Carries one rotor motor at the end of a drone's arm. Datum: motor axis and tube axis; x points outward, z up.
- Tube: 25 mm outside, ending at x = -29. Two separate caps close over it at x = -58 and -36, each with M3 screws at y = ±16.5.
- A 3 mm dowel at x = -58 enters the tube from below and keeps the motor upright.
- Motor foot: at z = -6, 44 mm across, with a 17 mm spigot 1.5 mm long and four M3 threads on a 25 mm circle at 45 degrees.
- The motor's turning can is 46 mm across and starts at z = 0.
- Three leads leave the foot downward at x = -17.5; cooling air enters at the same radius.
- Load: 21 N up, 0.6 N m about the axis.
- When the arms fold, a neighbour with the same mount comes alongside: its tube lies parallel, 52 mm away, and its motor axis 30 mm further in or out. Stay clear of it.
- 720 a year, flown in dry weather.

The mount is milled from 6061-T6 in one piece, so no joint lies between the tube's saddle and the motor's seat. A 35 mm long half-saddle takes the tube from below. It stops 0.25 mm under the tube's centre, so the caps can pinch, and its ears are tapped M3.

The motor sits on a 4 mm floor with a 17.1 mm hole for the spigot. Three slots of 15 x 6.5 mm pass the leads and air. Across the inner slot about 31 mm of floor remains: 21 N x 17.5 mm on that section is under 5 MPa, even without the ribs.

Two ribs run from the saddle and fall to the floor beside the motor. They rise past the can's lower edge, so a 48 mm pocket leaves it 1 mm all round. The seat is 52 mm wide and, thanks to the 30 mm stagger, clears the folding neighbour's mount by 5 mm. A 22 mm wide nose under the outer edge reaches down level with the saddle.

CAD program (build123d, mm):

```python
"""Motor mount. A saddle for the tube, two ribs that fall to the motor's seat, and a nose."""

import math
from build123d import *

M3 = 3
M3_CLEAR = 3.4
LEAD_IN = 0.5
PIN_PRESS = 0.02
TUBE_D = 25
CLAMP_W = 41
CLAMP_PITCH = 33
CLAMP_GAP = 0.25
SADDLE_IN, SADDLE_OUT, SADDLE_R, SADDLE_EAR = -64, -29, 15.5, 8
CAP_X = (-58, -36)
SEAT_Z, SEAT_T, SEAT_R, POCKET_R = -6, 4, 26, 24
RIB_Z, RIB_END, NOSE_X, NOSE_W, NOSE_Z = 4, -4, (18, 29), 22, -SADDLE_R
DOWEL_X = -58
DOWEL_D = 3
MOTOR_PCD = 25
VENT_R = 17.5
BOSS_D = 17
LOW = (Align.CENTER, Align.CENTER, Align.MIN)
CUT = Mode.SUBTRACT


def circle_of(pcd, count=4, start=45):
    return [(pcd / 2 * math.cos(math.radians(start + 360 * k / count)), pcd / 2 * math.sin(math.radians(start + 360 * k / count))) for k in range(count)]


def outline(points, radius=0, plane=Plane.XY):
    """A polygon with rounded corners, as a sketch. A third number is that corner's own radius."""
    with BuildSketch(plane) as sketch:
        with BuildLine():
            Polyline(*[point[:2] for point in points], close=True)
        make_face()
        for x, y, r in [(*point, radius)[:3] for point in points]:
            if r:
                fillet(sketch.vertices().sort_by(lambda v: math.hypot(v.X - x, v.Y - y))[0], r)
    return sketch.sketch


def holes(d, depth, at, along=(0, 0, -1), core=0):
    """Cuts a hole at each mouth; with core it is a blind thread, whose drill goes on for 1.5."""
    for mouth in at:
        with Locations(Plane(origin=mouth, z_dir=along)):
            Cylinder(d / 2, depth, align=LOW, mode=CUT)
            if core:
                Cylinder(core / 2, depth + 1.5, align=LOW, mode=CUT)


def lead_in(d, at, along=(0, 0, -1)):
    for mouth in at:
        with Locations(Plane(origin=mouth, z_dir=along)):
            Cone(d / 2 + LEAD_IN, d / 2, LEAD_IN, align=LOW, mode=CUT)


def raised(points, z):
    return [(x, y, z) for x, y in points]


under, half = SEAT_Z - SEAT_T, CLAMP_W / 2
with BuildPart() as mount:
    with BuildSketch(Plane.YZ.offset(SADDLE_IN)) as saddle:
        Circle(SADDLE_R)
        Rectangle(CLAMP_W, 2 * SADDLE_EAR)
        fillet(saddle.vertices().filter_by(lambda v: abs(v.X) < half - 1), 5.5)
        Circle(TUBE_D / 2, mode=CUT)
        with Locations((0, -CLAMP_GAP)):
            Rectangle(CLAMP_W, SADDLE_R + 1, align=(Align.CENTER, Align.MIN), mode=CUT)
    extrude(amount=SADDLE_OUT - SADDLE_IN)
    with BuildSketch(Plane.XY.offset(under)) as plan:
        Circle(SEAT_R)
        with BuildLine():
            touch = math.atan2(half, SADDLE_OUT) - math.acos(SEAT_R / math.hypot(half, SADDLE_OUT))
            x, y = SEAT_R * math.cos(touch), SEAT_R * math.sin(touch)
            Polyline((SADDLE_OUT, half), (SADDLE_OUT, -half), (x, -y), (x, y), close=True)
        make_face()
        with Locations((NOSE_X[1], 0)):
            RectangleRounded(NOSE_X[1], NOSE_W, 3, align=(Align.MAX, Align.CENTER))
        fillet(plan.vertices().filter_by(lambda v: 0 < v.X < SEAT_R), 3.5)
    extrude(amount=RIB_Z - under)
    extrude(outline([(SADDLE_OUT, RIB_Z), (RIB_END, SEAT_Z), (NOSE_X[1] + 1, SEAT_Z), (NOSE_X[1] + 1, RIB_Z)], plane=Plane.XZ), SEAT_R + 1, both=True, mode=CUT)
    holes(2 * POCKET_R, RIB_Z - SEAT_Z, [(0, 0, RIB_Z)])
    with BuildSketch(Plane.XY.offset(under)):
        with Locations((sum(NOSE_X) / 2, 0)):
            RectangleRounded(NOSE_X[1] - NOSE_X[0], NOSE_W, 3)
    extrude(amount=NOSE_Z - under)
    with BuildSketch(Plane.XY.offset(under)):
        Circle(BOSS_D / 2 + 0.05)
        with Locations((-VENT_R, 0)):
            SlotOverall(15, 6.5, rotation=90)
        with Locations((0, VENT_R), (0, -VENT_R)):
            SlotOverall(15, 6.5)
    extrude(amount=SEAT_T, mode=CUT)
    lead_in(BOSS_D + 0.1, [(0, 0, SEAT_Z)])
    holes(M3_CLEAR, SEAT_T, raised(circle_of(MOTOR_PCD), SEAT_Z))
    holes(M3, SADDLE_R, [(x, side * CLAMP_PITCH / 2, 0) for x in CAP_X for side in (1, -1)])
    holes(DOWEL_D - PIN_PRESS, SADDLE_R, [(DOWEL_X, 0, 0)])

result = mount.part
```
